Three copper straps, one per phase, run stacked from a main breaker to its bus. A short circuit drives them apart, and something must hold their spacing.

- Straps: 38 mm wide, 5 mm thick plus 0.3 mm of insulating coat on every face, 30.5 mm from centre to centre.
- One edge of each strap has a notch 2 mm deep. A square insulating bar, 16 × 16 × 102 mm, lies in the three notches; it has 3.8 mm holes 42 mm to either side of the middle strap.
- The straps are already bolted down when this part goes on, from the edge opposite the notches.
- Earthed sheet lies 59 mm below and 70 mm above the middle strap's centre. Over the square bar of one of the two combs it comes down to 55 mm above.
- Fault peak 73.5 kA; the next holding points are up to 71 mm away on one side and 106 mm, round a corner, on the other.
- The straps are warm from 400 A.
- Two per panel, 4,000 a year.

Two straps at 30.5 mm pitch repel with 2·10⁻⁷ × 73,500² / 0.0305 = 35 kN/m. Half the way to each neighbour, 88 mm in all, puts 3.1 kN on one tooth. The part must also insulate beside warm copper, so it is compression moulded in glass-filled polyester.

Since the straps are fixed first, it is a comb that slides over their free edges. Its three slots are 37 mm deep, 0.4 mm more than the coated straps fill. They measure 6.2 mm at the bottom, and widen slightly towards the mouth so that the comb starts easily and the mould's core draws out. A coated strap is 5.6 mm thick. Slots of just that width would leave no play: a strap 0.1 mm too thick would stop the comb 5 mm short of its seat.

An inner tooth is about 24 mm thick, and hollow from the back to keep its walls near 4 mm. With the force at half the slot's depth, 3,100 × 18.5 / 1,290 gives 44 MPa at its root.

The end teeth are thinner. Screws through them into the square bar hold the comb on, but have 0.5 mm of play or more in their holes, so they do not tie the tips. An end tooth stands as a free cantilever, with 3,100 × 18.5 / 970 = 59 MPa at its root; 4 mm thinner, it would see 85 MPa.

The same force bends the back open over each slot. A back 11.4 mm thick would see 3,100 × 24 / 327 = 228 MPa there, so it is 30 mm thick and sees 3,100 × 33.5 / 2,240 = 46 MPa, or 53 MPa with the force's direct pull. The material breaks at about 100 MPa, so the comb holds the straps in a short circuit.

The comb is 67 mm high and 110 mm long. It stands 4 mm past the square bar at each end, and clears the earthed sheet by 4 mm below and 15 mm above.

The screw heads sit 36 mm deep in the back, which lets 45 mm screws reach 14 mm into the bar. Their wells are 10.6 mm wide at the mouth: from 10.1 mm, the draft would leave 9.3 mm at the bottom, and the heads of 4.8 mm screws measure up to 9.5 mm.

The part in FreeCAD (millimetres):

```python
"""Strap comb. Slides over the straps and holds them at their pitch in a short circuit. The comb bar shuts it, and lies in the straps' notches.
Drawn with its back up: x runs through the stack from the middle strap's centre, and z = 0 is at the teeth's tips, where the bar lies."""

import math
import FreeCAD as App
import Part
from FreeCAD import Vector

CLEAR_48 = 5.3
DEEP_DRAFT = 0.6
CASE_R = 3
CASE_FILLET = 1
STRAP_W = 38
STRAP_T = 5
STRAP_STEP = 30.5
STRAP_COAT = 0.3
COMB_W, COMB_H, COMB_WALL, COMB_END, COMB_SCREW_END = 16, 67, 4, 24.5, 13
COMB_X = {3: 114, 2: 43}
COMB_NOTCH = 2
COMB_SINK = 36
SLOT_PLAY, SLOT_END_PLAY = 0.6, 0.4  # of a coated strap, in its slot's width and depth


def spaced(count, pitch):
    return [(k - (count - 1) / 2) * pitch for k in range(count)]


SIDES = (-1, 1)
COMB_L = {straps: (straps - 1) * STRAP_STEP + 2 * COMB_END for straps in COMB_X}
COMB_SCREWS = {straps: [(s * (length / 2 - COMB_SCREW_END), 0) for s in SIDES] for straps, length in COMB_L.items()}


def inset(height, angle):
    """How far a face with this draft angle leans in over the height."""
    return abs(height) * math.tan(math.radians(angle))


def patch(z, xs, width, radius):
    """Outline of a level rounded rectangle from xs[0] to xs[1], about y = 0."""
    x0, x1 = xs[0] + radius, xs[1] - radius
    y = width / 2 - radius
    up = Vector(0, 0, 1)
    return Part.Wire([
        Part.makeLine(Vector(x0, -y - radius, z), Vector(x1, -y - radius, z)),
        Part.makeCircle(radius, Vector(x1, -y, z), up, 270, 360),
        Part.makeLine(Vector(x1 + radius, -y, z), Vector(x1 + radius, y, z)),
        Part.makeCircle(radius, Vector(x1, y, z), up, 0, 90),
        Part.makeLine(Vector(x1, y + radius, z), Vector(x0, y + radius, z)),
        Part.makeCircle(radius, Vector(x0, y, z), up, 90, 180),
        Part.makeLine(Vector(x0 - radius, y, z), Vector(x0 - radius, -y, z)),
        Part.makeCircle(radius, Vector(x0, -y, z), up, 180, 270),
    ])


def about(x, length):
    return (x - length / 2, x + length / 2)


def drafted(z, x, length, width, height):
    """A rounded block that narrows by the draft angle as it leaves z, up or down. Its far end is filleted."""
    d = inset(height, DEEP_DRAFT)
    far = z + height
    block = Part.makeLoft([
        patch(z, about(x, length), width, CASE_R),
        patch(far, about(x, length - 2 * d), width - 2 * d, CASE_R - d),
    ], True, True)
    rim = [e for e in block.Edges if abs(e.CenterOfMass.z - far) < 0.001]
    return block.makeFillet(CASE_FILLET, rim)


def drafted_discs(z, d, places, depth, angle):
    """Round pegs down from z, that narrow by this draft angle."""
    return [Part.makeCone(d / 2, d / 2 - inset(depth, angle), depth, Vector(x, y, z), Vector(0, 0, -1)) for x, y in places]


def comb_block(straps):
    return drafted(0, 0, COMB_L[straps], COMB_W, COMB_H)


def comb_pockets(straps):
    """In its back: the teeth's hollows, and wells for the screws' heads."""
    hollows = [drafted(COMB_H, x, STRAP_STEP - STRAP_T - 2 * COMB_WALL, COMB_W - 2 * COMB_WALL, COMB_WALL - COMB_H) for x in spaced(straps - 1, STRAP_STEP)]
    wells = drafted_discs(COMB_H, PAN_HEADS[4.8][0] + 1.5, COMB_SCREWS[straps], COMB_SINK, DEEP_DRAFT)  # heads up to 9.5 pass to the bottom
    return hollows + wells


PAN_HEADS = {4.2: (8, 3.5), 4.8: (9.1, 4), 5.5: (10.4, 4.6), 6: (12, 4.6)}
straps = 3

slot = STRAP_W - COMB_NOTCH + 2 * STRAP_COAT + SLOT_END_PLAY
comb = comb_block(straps)
for x in spaced(straps, STRAP_STEP):
    top = about(x, STRAP_T + 2 * STRAP_COAT + SLOT_PLAY)
    mouth = about(x, STRAP_T + 2 * STRAP_COAT + SLOT_PLAY + 2 * inset(slot, DEEP_DRAFT))
    profile = Part.makePolygon([
        Vector(mouth[0], -COMB_W, 0),
        Vector(mouth[1], -COMB_W, 0),
        Vector(top[1], -COMB_W, slot),
        Vector(top[0], -COMB_W, slot),
        Vector(mouth[0], -COMB_W, 0),
    ])
    comb = comb.cut(Part.Face(profile).extrude(Vector(0, 2 * COMB_W, 0)))
for pocket in comb_pockets(straps):
    comb = comb.cut(pocket)
for hole in drafted_discs(COMB_H - COMB_SINK, CLEAR_48, COMB_SCREWS[straps], COMB_H - COMB_SINK, -DEEP_DRAFT):
    comb = comb.cut(hole)

result = comb
Part.show(result)
```
